Between a corkscrew's worm and its handle sits a pivoting block that must hold the worm both folded and at a right angle. It turns on a 2.8 mm pin between parallel walls 5 mm apart, and a flat spring sloping about 5° lies 3.5 mm above the pin's axis while the worm is folded, presses on it with 80 N and can be lifted about 0.6 mm more. The worm is a 3 mm shank of hardening stainless wire whose axis passes through the pin's axis; it pulls 400 N, or 600 N once, and folded the block may reach 10.5 mm from the pin along the shank. The joint is wet at times and must last 20,000 openings; 200,000 a year.

The block is a cam with two rests: its back holds the worm folded and its end holds it at a right angle. They lie 3.3 and 3.4 mm from the pin. The end is skewed about 5° to match the spring's slope. Folded, the sloping spring bears on the back's edge farthest from the shank, which holds it 3.5 mm from the pin. The corner between the rests reaches 4.05 mm, so it lifts the spring by some 0.55 mm, and that is the snap.

A thickness of 4.9 mm leaves 0.1 mm between the walls, so the worm can tilt only a little.

Metal injection moulding in stainless 420 gives cam, eye and socket in one shot at this volume. The steel hardens to 48 HRC, which resists wear from the spring, in the same heat that brazes in the wire. The socket is 3.1 mm across and 7 mm deep, and stops 1.5 mm short of the pin's hole. Beside the hole 1.85 mm of metal remains on each side, so 400 N stresses it to only 400 / (2 × 1.85 × 4.9) = 22 MPa.

CAD program (CadQuery, mm):

```python
"""Worm heel."""

import cadquery as cq

RIVET_D = 2.8
PLAY = 0.1
HOLE_D = RIVET_D + PLAY
POCKET_W = 5
WIRE_D = 3
HEEL_T, SOCKET_D, SOCKET, NOSE = POCKET_W - PLAY, WIRE_D + PLAY, 3, 10
HEEL_SIDE = [(NOSE, 2.3, 0.3), (3, 3.3, 6), (-2.4, 3.3, 0.3), (-3.6, 1.9, 0.3), (-3.2, -2.5, 0.3), (-1.9, -3.3, 0.3), (3, -3.3, 6), (NOSE, -2.3, 0.3)]


heel = (
    cq.Workplane("XZ")
    .polyline([c[:2] for c in HEEL_SIDE])
    .close()
    .moveTo(0, 0)
    .circle(HOLE_D / 2)
    .extrude(HEEL_T / 2, both=True)
)
for x, z, radius in HEEL_SIDE:
    heel = heel.edges(cq.selectors.NearestToPointSelector((x, 0, z))).fillet(radius)

socket = cq.Workplane("YZ", origin=(NOSE, 0, 0)).circle(SOCKET_D / 2).extrude(SOCKET - NOSE)

result = heel.cut(socket)
```
